A pair of bearings carries a ball screw's thrust, up to 200 N either way. This part keeps their outer rings in the housing and also carries a rubber-like end buffer.

Take the part's housing-side face as Z0, with Z pointing outward. The 26 mm outer ring reaches Z1.5. The housing has a 47 H7 recess, whose floor is at Z-0.5, and four M4 threads on a 36 mm circle. The buffer sits on the outer face at Z4.5. It is 26 mm across and 5 high, with a 20 mm neck 1.5 long and then a 21.2 mm barb 1.2 long that must clip in. The 15 mm screw passes through the middle. A slider comes up to the buffer and squeezes it, so nothing may stand out beside it. The shop is dry and the parts are lightly greased. 1,500 a year.

The part is a stepped ring that must be true to the bearing, so I turn it from free-cutting steel. Rim, face and bores come from one chucking; the screw holes follow on the mill, and the part is blackened.

The rim is 46.95 mm, a close pilot in the 47 H7 recess. From the housing side, a 26.02 mm bore 1.5 deep slips over the outer ring, and its floor presses on the ring. The part stays 0.5 mm off the recess floor, so the screws' clamping force goes into the bearings.

Behind that seat the bore is 22 mm, room for the buffer's barb. It ends under a lip 1.3 mm thick with a 20 mm hole. The neck is 1.5 long, so the barb snaps in behind the lip, and its tail still clears the bearing ring by 0.3 mm.

The four holes are countersunk to 9 mm. Cap heads 4 mm high would let the slider squeeze the buffer by only 1 mm before it struck them.

The part in FreeCAD (millimetres):

```python
"""Retainer. z = 0 faces the housing; the floor of the first step bears on the outer ring."""

import FreeCAD as App
import Part
from FreeCAD import Vector

CLEAR = {2.5: 2.9, 3: 3.4, 4: 4.5, 5: 5.5, 6: 6.6}  # ISO 273 medium
EDGE = 0.3
SLIP = 0.02  # play of a seat that is pushed together or bonded
HOUSING_X, HOUSING_L = 63, 47
HOUSING_END = HOUSING_X + HOUSING_L
FIXED_D = 26
FIXED_END = HOUSING_END - 1
RECESS_D, RECESS_PLAY = 47, 0.05  # H7, bored in one set-up with the bearings' seat; the retainer's rim is a pilot in it
RETAINER_D, RETAINER_T, RETAINER_END = RECESS_D - RECESS_PLAY, 4.5, 112
RETAINER_X = RETAINER_END - RETAINER_T
RETAINER_SEAT_D, RETAINER_SEAT_L = FIXED_D + SLIP, FIXED_END - RETAINER_X  # slips over the outer ring that it nips; turned in one chucking with the rim
RETAINER_PCD = 36
RETAINER_CSK_D = 9
BUFFER_NECK_D = 20
BUFFER_NECK_L = 1.5
BARB_ROOM_D = 22
BUFFER_LIP = BUFFER_NECK_L - 0.2  # what the barb clips behind


def turned(profile):
    """A solid of revolution about z from corners (r, z)."""
    points = [Vector(r, 0, z) for r, z in profile]
    face = Part.Face(Part.makePolygon(points + points[:1]))
    return face.revolve(Vector(0, 0, 0), Vector(0, 0, 1), 360)


def retainer_holes():
    spoke = Vector(RETAINER_PCD / 2, 0, 0)
    return [App.Rotation(Vector(0, 0, 1), 45 + 90 * i).multVec(spoke) for i in range(4)]


retainer = turned([
    (RETAINER_SEAT_D / 2 + EDGE, 0),
    (RETAINER_SEAT_D / 2, EDGE),
    (RETAINER_SEAT_D / 2, RETAINER_SEAT_L),
    (BARB_ROOM_D / 2, RETAINER_SEAT_L),
    (BARB_ROOM_D / 2, RETAINER_T - BUFFER_LIP),
    (BUFFER_NECK_D / 2, RETAINER_T - BUFFER_LIP),
    (BUFFER_NECK_D / 2, RETAINER_T - EDGE),
    (BUFFER_NECK_D / 2 + EDGE, RETAINER_T),
    (RETAINER_D / 2 - EDGE, RETAINER_T),
    (RETAINER_D / 2, RETAINER_T - EDGE),
    (RETAINER_D / 2, EDGE),
    (RETAINER_D / 2 - EDGE, 0),
])

mouth = (RETAINER_CSK_D - CLEAR[4]) / 2
screw = turned([
    (0, 0),
    (0, RETAINER_T),
    (RETAINER_CSK_D / 2, RETAINER_T),
    (CLEAR[4] / 2, RETAINER_T - mouth),
    (CLEAR[4] / 2, 0),
])
retainer = retainer.cut([screw.translated(p) for p in retainer_holes()])

result = retainer
Part.show(result)
```
